Motorised modules travel along an aluminium rail by climbing a toothed strip inside it. Design the strip. Positions are along the rail from its middle; heights are below the roof of its groove.

- The groove is a dovetail, 10.5 mm wide at the roof and 8.7 mm at its mouth, 1.4 mm down. It is open at the rail's end, 455 mm out.
- Pinions: 12 teeth, module 1.5, 20°, profile shift 0.35, 7.8 mm wide, axis 14.8 mm below the roof. They work from -176 to 408 mm.
- The rail has two 3 mm holes at 434 and 444 mm through its 1.4 mm roof, for 2.9 x 8 screws from above.
- Peak push 145 N, dry, in dust, from -10 to 50 °C.
- The modules are already in the rail when the strip goes in; their motors can be jogged meanwhile.
- 3,000 a year.

Acetal runs dry against a pinion and shrugs off dust. The blank is a drawn profile that fills the dovetail with 0.15 mm of play each side, sawn to about 640 mm; its teeth are then cut. Moulding so long and thin a strip would make the pitch hard to hold.

At 145 N on one tooth tip, the 3.6 mm root sees 145 x 3.4 / (8.4 x 3.6² / 6) = 27 MPa, under half of acetal's yield.

Acetal grows more than aluminium: 640 mm x 87 x 10⁻⁶ x 30 K is 1.7 mm either way from room temperature. So both screws sit at the outer end, beyond the last tooth, and the rest slides freely in its groove. The solid 6.6 mm depth there gives them their full thread.

The strip has to enter over pinions that stand at any angle. Its inner end is therefore sawn 30° aslant through a tooth gap, so that its first tooth mostly meets a pinion tooth on the flank or corner. It can still butt against a tooth's narrow tip, and the geared motors hold their pinions against a push. So each motor is jogged as the strip reaches its pinion and slides on over it; the strip must not be forced.

CAD program (build123d, mm):

```python
"""Rack. y runs along the rail from its middle; the groove's roof lies at z = 100 and its middle at x = 64.5, and the teeth point down."""

import math
from build123d import *

FINE_DRAFT = 0.6  # a peg's default; the screw holes here are straight
PILOT = 2.3  # hole for a 2.9 thread-forming screw
WEB_Z = 100  # underside of the web that backs the rack
RACK_MODULE, RACK_X, RACK_W, RACK_H, RACK_END = 1.5, 64.5, 8.4, 6.6, 450
RACK_PITCH, RACK_GAPS, RACK_BACKLASH = math.pi * RACK_MODULE, range(-40, 90), 0.1
RACK_LINE = WEB_Z - RACK_H + RACK_MODULE
RACK_ROOT = RACK_LINE + 1.25 * RACK_MODULE
RACK_START, RACK_LEAD_IN = RACK_GAPS[0] * RACK_PITCH, 30  # sawn aslant through its first gap, so that it runs in over a pinion
RACK_SCREWS = [(RACK_X, 434), (RACK_X, 444)]
DOVETAIL_H = 1.4
DOVETAIL_FLARE = 0.9
CUT = Mode.SUBTRACT


def tan(degrees):
    return math.tan(math.radians(degrees))


def outline(points):
    """The face inside corners (x, y) or (x, y, radius), listed anticlockwise."""
    corners = []
    for before, here, after in zip(points[-1:] + points[:-1], points, points[1:] + points[:1]):
        at, radius = Vector(*here[:2]), here[2] if len(here) > 2 else 0
        a, b = ((Vector(*p[:2]) - at).normalized() for p in (before, after))
        half = math.radians(a.get_angle(b)) / 2
        run, rise = radius / math.tan(half), radius / math.sin(half) - radius
        corners.append((at + a * run, at + (a + b).normalized() * rise, at + b * run) if radius else (at,))
    edges = []
    for corner, following in zip(corners, corners[1:] + corners[:1]):
        edges += [Edge.make_three_point_arc(*corner)] if len(corner) == 3 else []
        edges += [Edge.make_line(corner[-1], following[0])] if (corner[-1] - following[0]).length > 1e-6 else []
    return Face(Wire(edges))


def both_sides(half):
    """An outline that is symmetric about x = 0, from its right half."""
    return half + [(-p[0], *p[1:]) for p in half[::-1] if p[0]]


def along_y(section, start, end):
    """A section of corners (x, z), drawn along y."""
    return Solid.extrude(Plane.XZ.offset(-start) * outline(section), (0, end - start, 0))


def along_x(section, start, end):
    """A section of corners (y, z), drawn along x."""
    return Solid.extrude(Plane.YZ.offset(start) * outline(section), (end - start, 0, 0))


def peg(at, d, start, end, draft=FINE_DRAFT):
    """A round boss or hole, d across at height start; it narrows toward end by the draft."""
    plane, long = Plane((*at, start), z_dir=(0, 0, end - start)), abs(end - start)
    return Solid.make_cone(d / 2, d / 2 - long * tan(draft), long, plane) if draft else Solid.make_cylinder(d / 2, long, plane)


def shifted(points, x, y):
    return [(p[0] + x, p[1] + y, *p[2:]) for p in points]


def rack_section():
    """Corners (x, z) of its blank."""
    half = [(RACK_W / 2, WEB_Z - RACK_H), (RACK_W / 2, WEB_Z - DOVETAIL_H), (RACK_W / 2 + DOVETAIL_FLARE, WEB_Z)]
    return shifted(both_sides(half), RACK_X, 0)


tip = WEB_Z - RACK_H
half = lambda z: RACK_PITCH / 4 + RACK_BACKLASH / 2 + (RACK_LINE - z) * tan(20)
gap = both_sides([(half(tip), tip), (half(RACK_ROOT), RACK_ROOT)])
top, low = ((RACK_START + (RACK_ROOT - z) * tan(RACK_LEAD_IN), z) for z in (WEB_Z, tip))
with BuildPart() as rack:
    add(along_y(rack_section(), top[0], RACK_END))
    add(along_x([(top[0], tip), low, top], RACK_X - RACK_W, RACK_X + RACK_W), mode=CUT)
    add([along_x(shifted(gap, k * RACK_PITCH, 0), RACK_X - RACK_W, RACK_X + RACK_W) for k in RACK_GAPS], mode=CUT)
    add([peg(at, PILOT, tip, WEB_Z, 0) for at in RACK_SCREWS], mode=CUT)

result = rack.part
```
